A projector's lamp module is changed by hand, and this piece is its lid, its fixing and what the fingers pull on. Origin is the front edge of the lamp holder's rim on the beam's centre line, z up: the 58 × 52 mm holder takes 2.9 mm tapping screws at (4.9, 26.4) and (61.5, −16), and the lamp's plug hangs below on two more at (64, 11.5) and (64, 22.5). The surrounding house has M3 threads level with the rim at (74.5, −20) and (74.5, 24); its well spans x = −0.5 to 81 and y = −26.5 to 30, and a door closes it 16.5 mm above the rim. A 7 mm peg on that door must pass down to a switch at (76, 2). Pulling the plug free takes about 20 N; the air is hot, and a burst lamp must stay covered. 50,000 a year.

Heat and a possible burst call for metal over the lamp. Galvanised steel 1 mm thick, stamped and bent, makes lid and grip in one piece.

The plate covers 79 × 55.7 mm, which closes the holder and reaches the two M3 threads behind it. All six holes are 3.4 mm, so one punch size serves both screw types.

A notch 32 mm wide in the rear edge lets the door's peg through to the switch. From the notch's front edge a tab 22 mm wide is bent upright, 14 mm high, for finger and thumb; that leaves 2.5 mm under the door. A slot of 14 × 5 mm in the tab improves the hold.

The pull acts 3 mm from the plate's edge: 20 × 3 / (22 × 1² / 6) = 16 MPa, which is low for this steel. Corners are rounded and the piece is tumbled, since bare fingers handle it.

The part in CadQuery (millimetres):

```python
"""Lamp bracket. Lid of the lamp module, with an upright grip for finger and thumb."""

import cadquery as cq

screw_hole = 3.4
holder_l = 58
plug_at = (64, 17)
plug_screws = [(0, -5.5), (0, 5.5)]
holder_screws = [(4.9, 26.4), (holder_l + 3.5, -16)]
bracket_screws, bracket_t, grip_x, grip_h = [(74.5, -20), (74.5, 24)], 1, 70.5, 14
house_y0 = -26.5
house_y1 = 30
bend_r = 1.5


def shifted(points, origin):
    return [(x + origin[0], y + origin[1]) for x, y in points]


y0, y1, grip_y = house_y0 + 0.5, house_y1 - 0.3, (house_y0 + house_y1) / 2

notch = cq.Workplane("XY").box(20, 32, 3 * bracket_t).translate((grip_x + 7, grip_y, 0))
bracket = (
    cq.Workplane("XY", origin=(0, y0, 0))
    .box(bracket_screws[0][0] + 4.5, y1 - y0, bracket_t, centered=False)
    .cut(notch)
    .edges("|Z")
    .fillet(1.5)
    .faces(">Z")
    .workplane(origin=(0, 0, 0))
    .pushPoints(holder_screws + bracket_screws + shifted(plug_screws, plug_at))
    .hole(screw_hole)
)

inner_x, outer_x = grip_x - bracket_t / 2, grip_x + bracket_t / 2
bend_x, bend_z = inner_x - bend_r, bracket_t + bend_r
grip = (
    cq.Workplane("XZ", origin=(0, grip_y, 0))
    .moveTo(grip_x - 4, 0)
    .lineTo(bend_x, 0)
    .tangentArcPoint((outer_x, bend_z), relative=False)
    .lineTo(outer_x, grip_h)
    .lineTo(inner_x, grip_h)
    .lineTo(inner_x, bend_z)
    .tangentArcPoint((bend_x, bracket_t), relative=False)
    .lineTo(grip_x - 4, bracket_t)
    .close()
    .extrude(11, both=True)
    .edges("|X")
    .edges(">Z")
    .fillet(3)
)
window = (
    cq.Workplane("XY")
    .box(2, 14, 5)
    .edges("|X")
    .fillet(2)
    .translate((grip_x, grip_y, grip_h - 5.5))
)

result = bracket.union(grip).cut(window)
```
